- The part passes spring force to the end of a sliding valve spool, and rests on the housing when the spool is in neutral.
- Datum: the floor of a counterbore 18.5 mm across, round a 16 mm bore.
- Spool: a 6 mm stub passes through; its 8.5 mm shoulder lies level with the floor and lifts the part by up to 3 mm.
- Centring spring on top: 11.2 mm outside, 8.6 mm inside, 20 N at rest and 40 N lifted.
- A second, ring-shaped washer with a 12 mm hole has its underside 3 mm above the floor. It must be picked up after 2 mm of lift, and then adds 54 to 82 N.
- Oil must pass freely between the bore and the spring's side.
- Hydraulic oil, up to 80 °C. 16,000 a year.

A flat ring does all of this, and at 16,000 a year it is stamped from spring steel strip and tumbled.

The thickness follows from the pick-up point: 3 mm to the second washer less 2 mm of free lift leaves 1 mm.

The outside is 18 mm, 0.25 mm clear of the counterbore all round, and rests on the rim of the 16 mm bore. The 6.3 mm hole clears the stub and leaves 25.6 mm² on the spool's shoulder. The full 122 N presses there with only 4.8 N/mm².

Three notches, 4 mm wide, run in from the edge to a radius of 5.5 mm. They open past the bore's rim, so oil passes even when the washer is seated. They stop 0.1 mm inside the centring spring's outside, so its wire stays supported. Between them, the ring still reaches well under the second washer.

The model, in FreeCAD:

```python
"""Spring washer."""

import FreeCAD as App
import Part
from FreeCAD import Vector

POCKET_D = 18.5
STUB_D = 6
WASHER_D, WASHER_HOLE, WASHER_T, NOTCH_W, NOTCH_R = POCKET_D - 0.5, STUB_D + 0.3, 1, 4, 5.5

washer = Part.makeCylinder(WASHER_D / 2, WASHER_T)
washer = washer.cut(Part.makeCylinder(WASHER_HOLE / 2, WASHER_T))

# round-bottomed notch, open at the rim
x0 = NOTCH_R + NOTCH_W / 2
x1 = x0 + 2
y = NOTCH_W / 2
arc = Part.Arc(Vector(x0, y, 0), Vector(NOTCH_R, 0, 0), Vector(x0, -y, 0)).toShape()
sides = Part.makePolygon([Vector(x0, -y, 0), Vector(x1, -y, 0), Vector(x1, y, 0), Vector(x0, y, 0)])
notch = Part.Face(Part.Wire([arc] + sides.Edges)).extrude(Vector(0, 0, WASHER_T))

for angle in (0, 120, 240):  # they vent the spring chamber to tank
    washer = washer.cut(notch.rotated(Vector(0, 0, 0), Vector(0, 0, 1), angle))

result = washer
Part.show(result)
```
